Design the block that rides in a linear stage's channel and ties nut, ball guide and carriage top together. 300 a year.

y is from the mid-plane, z from the channel's underside, in mm:
- Channel: walls at y ±24, floor at z 6.3.
- Balls, 4 across: ten loaded a side, pitch 4.05, at y ±23.25, z 17; they return at y ±15.75. Each side holds a hard strip, 7 × 3, front edges bevelled 0.8, face at y ±22.5.
- Screw axis z 22.3. Far end: nut hub 12.7, reaching 6 in, three M3 on a 19.05 circle (30°, 150°, 270°). Motor end: a 13 coupling enters.
- End caps: M3 at (±18, 24.6), 2.5 pins at (±9, 12.5).
- Top: underside z 29, groove 24 wide, 3.5 deep, M3 on 16 × 33.
- Magnet, 4 across, motor end, (−12, 23.6).

Load: 500 N with 20 N m.

Everything here is located from the two ball rows, so I mill the block from 6061-T6 and cut both strip seats and the top's shoulders in one set-up.

It is 42 mm long, because ten balls take 9 × 4.05 + 4 = 40.5 mm. Its sides stand 1.5 mm off the channel walls. The seats are 7.02 mm high and 3 mm deep; beads along their edges are rolled over the strips' bevels.

The balls return through 4.4 mm holes, which leave 1.55 mm of metal behind the seats.

The bore is 12.8 mm for the first 7 mm, where it centres the nut's hub. The rest is 14 mm and passes the coupling with 0.5 mm all round.

A tongue 23.97 mm wide and 3 mm high enters the top's groove with 0.03 mm of play. It keeps the top in line, and the four M3 screws only clamp.

The model, in build123d:

```python
"""Carriage body."""

import math
from build123d import *

PITCH = {2: 0.4, 2.5: 0.45, 3: 0.5, 6: 1}
LEAD_IN = 0.4
LOCATING_PIN = (2.5, 8)
PIN_SEAT = 2.48


def four(a, b, at=(0, 0)):
    """The corners of a rectangle a by b."""
    return [(at[0] + i * a / 2, at[1] + j * b / 2) for i, j in ((-1, -1), (1, -1), (1, 1), (-1, 1))]


STAGE_H = 36
AXIS_Z = 22.3
WALL_Y = 24
AXIS = [(0, AXIS_Z)]
BALL_Y = 23.25
BALL_Z = 17
BALL_OFF = WALL_Y - BALL_Y  # a ball's centre from the face of each strip
RACE_W = 7
TRACK_T = 3
RACE_SEAT, RACE_BEVEL, BEAD_H = 7.02, 0.8, 0.4
BEAD_W = RACE_BEVEL ** 2 / BEAD_H
RETURN_Y, RETURN_D = 15.75, 4.4
TURN_PLAY = 0.2
NUT_CIRCLE = 19.05
NUT_HOLES = [(NUT_CIRCLE / 2 * math.cos(math.radians(a)), NUT_CIRCLE / 2 * math.sin(math.radians(a))) for a in (30, 150, 270)]
NUT_SCREWS = [(y, AXIS_Z + z) for y, z in NUT_HOLES]
NUT_SEAT, NUT_SEAT_L = 12.8, 7  # it centres the hub
TOP_T = 7
TOP_Z = STAGE_H - TOP_T
BODY_L = 42
BODY_W = 2 * (BALL_Y - BALL_OFF)
BODY_Z = 9.5
BODY_BORE = 14
BODY_FOOT_Y, BODY_FLANK_Z = 18.5, 11.5
TONGUE_W = 24
TONGUE_H = 3
TONGUE_PLAY = 0.03
TOP_SCREWS, TOP_SCREW_THREAD, NUT_THREAD = four(16, 33), 5.5, 6.5
CAP_WEB = 2
CAP_SCREWS, CAP_THREAD = [(-18, 24.6), (18, 24.6)], 5
CAP_PINS = [(-9, 12.5), (9, 12.5)]
MAGNET_SEAT = 4.1
MAGNET_DEEP = 3
MAGNET_AT = (-12, 23.6)
UP = (Align.CENTER, Align.CENTER, Align.MIN)
DOWN = (Align.CENTER, Align.CENTER, Align.MAX)


def rounds(plane, points, d, depth, mode=Mode.ADD):
    with BuildSketch(plane) as circles:
        with Locations(*points):
            Circle(d / 2)
    extrude(circles.sketch, amount=depth, mode=mode)


def drill(plane, points, d, depth):
    rounds(plane, points, d, depth, Mode.SUBTRACT)


def tap_blind(plane, points, m, depth):
    """A thread, with its core hole two pitches deeper."""
    drill(plane, points, m, depth)
    drill(plane, points, m - PITCH[m], depth + math.copysign(2 * PITCH[m], depth))


def countersink(plane, points, d, depth):
    """A cone of 90 degrees, d across at the face."""
    sizes = (d / 2, d / 2 - abs(depth))
    with Locations(*[plane.location * Pos(*p) for p in points]):
        Cone(*(sizes if depth > 0 else sizes[::-1]), abs(depth), align=UP if depth > 0 else DOWN, mode=Mode.SUBTRACT)


def lead_in(plane, points, d, way):
    countersink(plane, points, d + 2 * LEAD_IN, way * LEAD_IN)


def ream_blind(plane, points, d, depth):
    """A pin's hole with its lead-in, drilled half a millimetre deeper."""
    drill(plane, points, d, depth)
    drill(plane, points, round(d - 0.2, 1), depth + math.copysign(0.5, depth))
    lead_in(plane, points, d, math.copysign(1, depth))


def outline(corners):
    """A face within corners (u, v), or (u, v, radius) where they are rounded."""
    points = [c[:2] for c in corners]
    if sum(a[0] * b[1] - a[1] * b[0] for a, b in zip(points, points[1:] + points[:1])) < 0:
        points.reverse()
    with BuildSketch(mode=Mode.PRIVATE) as face:
        Polygon(*points, align=None)
        for radius in {c[2] for c in corners if len(c) > 2}:
            fillet([face.vertices().sort_by_distance((*c[:2], 0))[0] for c in corners if c[2:] == (radius,)], radius)
    return face.sketch


def both_sides(half):
    """Corners of the right half, and their mirror images on the left."""
    return half + [(-c[0], *c[1:]) for c in reversed(half)]


def strip_seat(face, back, rolled):
    """The seat of a strip on each side, given on the +y side from y = face to y = back. Its lips are rolled in, or still stand as beads."""
    way, half = math.copysign(1, back - face), RACE_SEAT / 2
    mouth = [(face, RACE_W / 2 - RACE_BEVEL), (face + way * (RACE_BEVEL + half - RACE_W / 2), half)] if rolled else [(face - way * BEAD_H, half)]
    return about_ball_row(mouth + [(back, half)])


def about_ball_row(upper):
    """Corners above the ball row and their images below it, as a face on each side of the stage."""
    return [outline([(side * y, BALL_Z + z) for y, z in upper + [(y, -z) for y, z in reversed(upper)]]) for side in (-1, 1)]


def with_beads(corners, face, way):
    """A section with the beads on its faces at y = face, behind which its metal lies the given way."""
    with BuildSketch(mode=Mode.PRIVATE) as s:
        add(outline(corners))
        add(about_ball_row([(face + way * BEAD_H, RACE_SEAT / 2 + BEAD_W), (face, RACE_SEAT / 2 + BEAD_W), (face - way * BEAD_H, RACE_SEAT / 2)]))
    return s.sketch


def with_seats(corners, face, back, rolled):
    with BuildSketch(mode=Mode.PRIVATE) as s:
        add(outline(corners) if rolled else with_beads(corners, face, math.copysign(1, back - face)))
        add(strip_seat(face, back, rolled), mode=Mode.SUBTRACT)
    return s.sketch


def body_outline():
    return both_sides([(BODY_FOOT_Y, BODY_Z), (BODY_W / 2, BODY_FLANK_Z), (BODY_W / 2, TOP_Z + TONGUE_H)])


rolled = True

ends, returns = [(Plane.YZ.offset(-way * BODY_L / 2), way) for way in (1, -1)], both_sides([(RETURN_Y, BALL_Z)])
with BuildPart() as p:
    extrude(ends[0][0] * with_seats(body_outline(), BODY_W / 2, BODY_W / 2 - TRACK_T, rolled), amount=BODY_L)
    with Locations((0, 0, TOP_Z)), GridLocations(0, BODY_W, 1, 2):
        Box(BODY_L, BODY_W - TONGUE_W + TONGUE_PLAY, TONGUE_H, align=UP, mode=Mode.SUBTRACT)
    chamfer(p.edges().filter_by(Axis.X).group_by(Axis.Z)[-1], LEAD_IN)
    drill(ends[0][0], AXIS, NUT_SEAT, BODY_L)
    drill(ends[1][0], AXIS, BODY_BORE, NUT_SEAT_L - BODY_L)
    drill(ends[0][0], returns, RETURN_D, BODY_L)
    for (face, way), mouth in zip(ends, (NUT_SEAT, BODY_BORE)):
        tap_blind(face, CAP_SCREWS, 3, way * CAP_THREAD)
        ream_blind(face, CAP_PINS, PIN_SEAT, way * (LOCATING_PIN[1] - CAP_WEB))
        lead_in(face, AXIS, mouth, way)
        countersink(face, returns, RETURN_D + 2 * TURN_PLAY, way * TURN_PLAY)
    tap_blind(ends[0][0], NUT_SCREWS, 3, NUT_THREAD)
    drill(ends[1][0], [MAGNET_AT], MAGNET_SEAT, -MAGNET_DEEP)
    tap_blind(Plane.XY.offset(TOP_Z), TOP_SCREWS, 3, -TOP_SCREW_THREAD)

result = p.part
```
